- Upper half of a two-layer spinning disc that breaks spray liquid into droplets.
- Datum: the spin axis and the top of the lower disc's 24 vanes, which run from radius 18 to 37 mm.
- Six lugs on the lower disc stand 1 mm above the vanes, with their inner faces at radius 36.6 mm. They centre this part.
- The lower disc is glass-filled polypropylene; the two stay joined for life.
- Liquid, 6 L/min, falls from 16 mm above at radius 12.4 mm, in a stream about 4.5 mm wide. All of it must go between the discs.
- A still housing lies above: 3.6 mm over the vanes at radius 37.8 mm, rising to 14 mm at radius 21.6 mm.
- Up to 14,000 rpm, in pesticides and fertiliser.
- 40,000 a year.

The liquid lands at a radius of up to 14.7 mm, so the eye has to be wider than that and must not let it splash over. A collar 6 mm high stands round the eye. Its inside widens from 16 mm radius at the top to 17 mm at the bottom. Liquid that touches it is driven outward, and so down into the gap between the discs.

The flat ring is 1.5 mm thick and 73 mm across, which leaves 0.1 mm to the centring lugs. At the rim it stays about 3 mm under the housing.

PP-GF30 resists the chemicals and welds to the lower disc's vanes, being the same plastic. Speed is no problem: the rim runs at 1466 x 0.0365 = 53.5 m/s, and a free ring at that speed sees only about 3 MPa.

Injection moulding makes it in one shot, with no undercut. It weighs 6.5 g, and the play at the lugs lets it sit 0.1 mm off centre. That is 0.65 g mm of unbalance, which pulls with 1.4 N at 14,000 rpm. Balance grade G 6.3 lets the discs' common centre of mass lie only 6.3 / 1466 = 0.004 mm off the axis, so the two must be balanced together once they are welded; about 0.02 g ground off near the rim makes up for the play.

CAD program (FreeCAD, mm):

```python
"""Atomizer top disc. z points up along the spin axis; the top of the lower disc's vanes is at z = -370."""

import FreeCAD as App
import Part
from FreeCAD import Vector

DISC_Z = -374
DISC_D = 76
TOP_DISC_Z = (DISC_Z + 4, DISC_Z + 10)


def turned(points):
    """Revolves a profile of (radius, z)."""
    corners = [Vector(r, 0, z) for r, z in points]
    profile = Part.Face(Part.makePolygon(corners + corners[:1]))
    return profile.revolve(Vector(0, 0, 0), Vector(0, 0, 1), 360)


z0, z1 = TOP_DISC_Z
disc = turned([(17, z0), (DISC_D / 2 - 1.5, z0), (DISC_D / 2 - 1.6, z0 + 1.5), (18.5, z0 + 1.5), (17.5, z1), (16, z1)])

# the corner between the flange and the collar
corner = [e for e in disc.Edges if isinstance(e.Curve, Part.Circle) and abs(e.Curve.Radius - 18.5) < 1e-4]
disc = disc.makeFillet(0.8, corner)

result = disc
Part.show(result)
```
